- One of two side members that an electrical cabinet is bolted to, on a travelling washing machine.
- The cabinet is 400 mm high, with a flat back. On each side it has two M8 threads, 16 mm deep, 325 mm apart and 312 mm from the cabinet's middle.
- Two level flat bars, 31.75 mm high and 6.35 mm thick, end 296 mm from the middle. Their centres are 373 mm apart, placed evenly about the bolts. Their rear faces touch the cabinet's back.
- Bolts are M8 x 16 and go in from the mast's side.
- Load for each member: 75 N down and 25 N backward at the upper bolt, with jolts.
- Rain and wash water. 20 a year, one left and one right.

Angle suits this place better than flat bar. One leg lies against the cabinet and takes the bolts; the other points away from it and stiffens the member over its height. The section is 31.75 x 31.75 x 3 mm, in 304 like the bars it is welded to.

A 3 mm leg leaves 13 mm of each M8 x 16 bolt in the cabinet, inside its 16 mm of thread. The 9 mm holes give the welded frame some tolerance. They sit in the middle of the leg, so its free edge reaches the ends of the flat bars and can be welded to them.

The length is 405 mm, enough to cover the full height of both bars. Holes stand 40 mm from each end. That symmetry lets one part serve both sides: it is simply turned end for end.

CAD program (build123d, mm):

```python
"""Frame upright. An angle with its corner on the z axis."""

from collections import namedtuple
from build123d import *

OUT = Vector(0, 1, 0)
ON_END = (Align.CENTER, Align.CENTER, Align.MIN)
Section = namedtuple("Section", "w h wall", defaults=[0])
FRAME_ANGLE = Section(31.75, 31.75, 3)
CLEAR = {4: 4.5, 5: 5.5, 6: 6.6, 8: 9, 10: 11, 12: 12.5}
FRAME_H = 405
FRAME_BOLTS = (40, 365)


def rod(d, start, way, length, mode=Mode.ADD):
    """Adds a cylinder to the part that is being built."""
    with Locations(Plane(Vector(start), z_dir=way).location):
        Cylinder(d / 2, length, align=ON_END, mode=mode)


def hole(d, start, way, depth):
    rod(d, start, way, depth, Mode.SUBTRACT)


def outline(*corners):
    """Adds a polygon to the sketch; a third number rounds that corner."""
    with BuildSketch(mode=Mode.PRIVATE) as shape:
        with BuildLine():
            Polyline(*[c[:2] for c in corners], close=True)
        make_face()
        for x, y, radius in (c for c in corners if len(c) == 3):
            fillet(shape.vertices().sort_by_distance((x, y, 0))[0], radius)
    face = shape.sketch.face()
    add(face if face.normal_at().Z > 0 else -face)


w, h, wall = FRAME_ANGLE
with BuildPart() as upright:
    with BuildSketch():
        outline((0, 0), (w, 0), (w, wall), (wall, wall), (wall, h), (0, h))
    extrude(amount=FRAME_H)
    for z in FRAME_BOLTS:
        hole(CLEAR[8], (w / 2, 0, z), OUT, wall)

result = upright.part
```
